- Covers the outer face of a robot's elbow cheek, and hides the screws of the joint.
- There are two kinds of cheek, one on each side of the elbow; one cap should fit both.
- Datum: the elbow's axis, from the cheek's outer face outward.
- Cheek: a disc 94 mm across, with a round recess that reaches out to radius 41 and is 6 mm deep.
- On the axis a boss ends 3.5 mm above the face, with an M4 thread in it.
- Other screw heads stand up to 1.4 mm above the face, within 17 mm of the axis.
- It carries no load, but guests may grip or knock it.
- Dry rooms; black; 80 a year.

A shape that is round about the axis fits either cheek in any position, so one cap serves both kinds. I print it in PA12 and paint it black.

It matches the cheek's 94 mm and stands 8.5 mm out. The floor, 2 mm thick, rests on the boss, 2.1 mm above the highest screw head. So only the boss takes the screw's pull, and the rim hangs 0.2 mm off the cheek, where it can't rock the cap.

A thin lip, 2.3 mm thick, reaches 2 mm into the cheek's recess with 0.2 mm of play all round. It centres the cap and takes a sideways knock, which the single M4 screw alone would not hold in place.

The middle is dished by 3 mm. The button head, 2.2 mm high, lies below the outer face there, and no sleeve catches on it. The outer edge is rounded to 2.5 mm.

The part in build123d (millimetres):

```python
"""Elbow cap. The elbow's axis is x, and the cheek's outer face lies at x = 39; outward is +x."""

from build123d import *

CHEEK_R = 47
CHEEK_OUT = 39
ELBOW_CAP_X = 47.5
CAP_SEAT_X = 42.5
CLEAR = {2: 2.4, 2.2: 2.6, 2.9: 3.4, 3: 3.4, 3.5: 4, 4: 4.5, 5: 5.5, 6: 6.6, 8: 9}
Y = Vector(0, 1, 0)
Z = Vector(0, 0, 1)


def outline(points, radii=None):
    """A face on the XY plane through the points; radii rounds the corners with those numbers."""
    face = Face(Wire.make_polygon([(*p, 0) for p in points]))
    for k, r in (radii or {}).items():
        face = face.fillet_2d(r, [face.vertices().sort_by_distance((*points[k], 0))[0]])
    return face if face.normal_at().Z > 0 else -face


def spun(points, radii=None, about=Axis.Z):
    """A solid of revolution from (radius, place along the axis) points."""
    plane = Plane.XZ if about == Axis.Z else Plane((0, 0, 0), x_dir=Y, z_dir=-Z)
    return Solid.revolve(plane * outline(points, radii), 360, about)


x0, x1, r = CHEEK_OUT, ELBOW_CAP_X, CHEEK_R
with BuildPart() as cap:
    add(spun([(CLEAR[4] / 2, CAP_SEAT_X), (r - 12, CAP_SEAT_X), (r - 8.5, x0 + 1), (r - 8.5, x0 - 2), (r - 6.2, x0 - 2), (r - 6.2, x0 + 0.2), (r, x0 + 0.2), (r - 0.5, x1 - 3.5),
              (r - 7, x1 - 2), (r - 7.5, x1), (25, x1), (22, CAP_SEAT_X + 2), (CLEAR[4] / 2, CAP_SEAT_X + 2)], {7: 2.5}, Axis.X))

result = cap.part
```
